- The roof of a steel electrical cabinet that stands in the open on a pumping robot; welded on.
- Datum: the cabinet's centre; x along its width, y toward its back.
- Cabinet: 460 × 230 mm outside. The door and its screws stand 10 mm out from the front.
- Instrument panel: two feet, 4 mm thick, at x 55 and 145, y −75; M6 × 10 screws from above.
- Panel cable: an M25 gland at x 100, y 40.
- Radio antenna: an M12 stud at x −162, y −75.
- Load: the 1.1 kg panel, shaken by a diesel engine.
- Driving rain must not reach the door's seal from above. 60 a year.

Rain and the panel's screws shape this roof. It is a flat plate of 460 × 250 mm, flush at the back and sides and 20 mm proud at the front. That covers the door and its screws with 10 mm to spare. But under a plain flat overhang, water that rounds the front edge would cling and could creep back to the door's seal, most of all when the robot leans. So a 3 mm square bar, 454 mm long, is welded along the underside, flush with the front edge: the water would have to climb 3 mm behind it, and drips off instead. The door's top lies 5 mm below the roof, so it passes under the bar with 2 mm to spare and the door still comes straight off. The top strip of the cabinet's front frame reaches right up to the roof and can't slide in under the bar, so its designer is asked to have it welded in before the roof.

The plate is 6 mm thick so the panel's M6 screws find a full thread in it: 10 mm of screw less a 4 mm foot is 6 mm, or six turns. Nuts would have to be held inside a full cabinet. The threads go right through the roof, so the screws are set in thread sealant to keep the rain out.

The gland gets a 25.3 mm hole and the antenna 12.3, both with lock nuts below. S235 cuts and welds well. The plate is laser-cut without a bend, its two threads are tapped in a jig, and its edges are broken before painting. The bar is welded on from behind in short seams, and the joint between them is closed with paintable sealant, so that no water creeps through over the bar.

The part in FreeCAD (millimetres):

```python
"""Cabinet top."""

import FreeCAD as App
import Part
from FreeCAD import Vector

PLUG_D = 12
PLATE_T = 6
TANK_W = 460
TANK_D = 230
EAVES = 20
DRIP_BAR = (TANK_W - 6, 3, 3)  # under the front edge, between the plate's rounded corners; the door's top is 5 below the plate
GLAND_HOLE = 25.3
ANTENNA_AT = (-162, -75)
PANEL_AT, PANEL_FEET, PANEL_GLAND_AT = (100, -75), [(-45, 0), (45, 0)], (100, 40)


def plate(us, vs, radius, thickness, *holes):
    """A flat piece on z = 0; each set of holes is (diameter, points)."""
    flat = Part.makeBox(us[1] - us[0], vs[1] - vs[0], thickness, Vector(us[0], vs[0], 0))
    flat = flat.makeFillet(radius, [e for e in flat.Edges if e.BoundBox.ZLength > thickness / 2])
    drills = [
        Part.makeCylinder(d / 2, thickness + 2, Vector(u, v, -1))
        for d, points in holes
        for u, v in points
    ]
    return flat.cut(drills)


def moved(points, to):
    return [(u + to[0], v + to[1]) for u, v in points]


roof = plate(
    (-TANK_W / 2, TANK_W / 2),
    (-TANK_D / 2 - EAVES, TANK_D / 2),
    3,
    PLATE_T,
    (6, moved(PANEL_FEET, PANEL_AT)),
    (GLAND_HOLE, [PANEL_GLAND_AT]),
    (PLUG_D + 0.3, [ANTENNA_AT]),
)
drip_bar = Part.makeBox(*DRIP_BAR, Vector(-DRIP_BAR[0] / 2, -TANK_D / 2 - EAVES, -DRIP_BAR[2]))

result = roof.fuse(drip_bar).removeSplitter()
Part.show(result)
```
